We need the plate that closes a robot's battery opening from below and carries the battery, so that both come out together. Sixty a year.

Datum: centre of the opening, x across, y along. The opening in the chassis floor is 168 x 288 mm. Round it the floor is flat for 205 mm across and 400 mm along. M4 threads wait in the floor at x ±93, y ±51 and ±153, and at x 0, y ±153.

The battery is 160 x 230 mm and weighs 6.3 kg; count three times its weight on a kerb. Two straps hold it, with M5 screws from above at x ±50, y ±131. A foam gasket between plate and floor presses back with 40 kPa. The underside meets spray and grit.

The plate must hang 185 N of battery and stay flat enough to seal. A flat laser-cut blank of 3.04 mm 5052 aluminium does both, powder coated against grit and salt.

At 204 x 324 mm it laps the opening by 18 mm all round, with the ten 4.5 mm screw holes in the middle of that land. The foam loads the land with 18 × 0.04 = 0.72 N/mm. Between screws 102 mm apart, the strip bows about 0.07 mm, so the gasket stays evenly squeezed.

The sheet gives the strap screws too little thread, so four 6.4 mm holes take M5 nuts, pressed in from below. Corners are rounded to 9 mm.

CAD program (build123d, mm):

```python
"""Belly plate. The battery is strapped to it, and comes out with it from below."""

from build123d import *

SHEET = 3.04
CLEAR = {3: 3.4, 4: 4.5, 5: 5.5, 6: 6.6}  # ISO 273 medium
CLINCH = {4: (5.4, 7.9, 2), 5: (6.4, 8.7, 2)}  # shank, body, height
BELLY = (204, 324)
BELLY_SCREWS = [(x, y) for x in (-93, 93) for y in (-153, -51, 51, 153)] + [(0, -153), (0, 153)]
STRAP_X = 50
STRAP_SCREW_Y = 131
STRAP_SCREWS = [(x, y) for x in (-STRAP_X, STRAP_X) for y in (-STRAP_SCREW_Y, STRAP_SCREW_Y)]


def pierce(d, places):
    """Round holes in the sketch that is being drawn."""
    with Locations(*places):
        Circle(d / 2, mode=Mode.SUBTRACT)


with BuildPart() as plate:
    with BuildSketch():
        RectangleRounded(*BELLY, 9)
        pierce(CLEAR[4], BELLY_SCREWS)
        pierce(CLINCH[5][0], STRAP_SCREWS)
    extrude(amount=SHEET)

result = plate.part
```
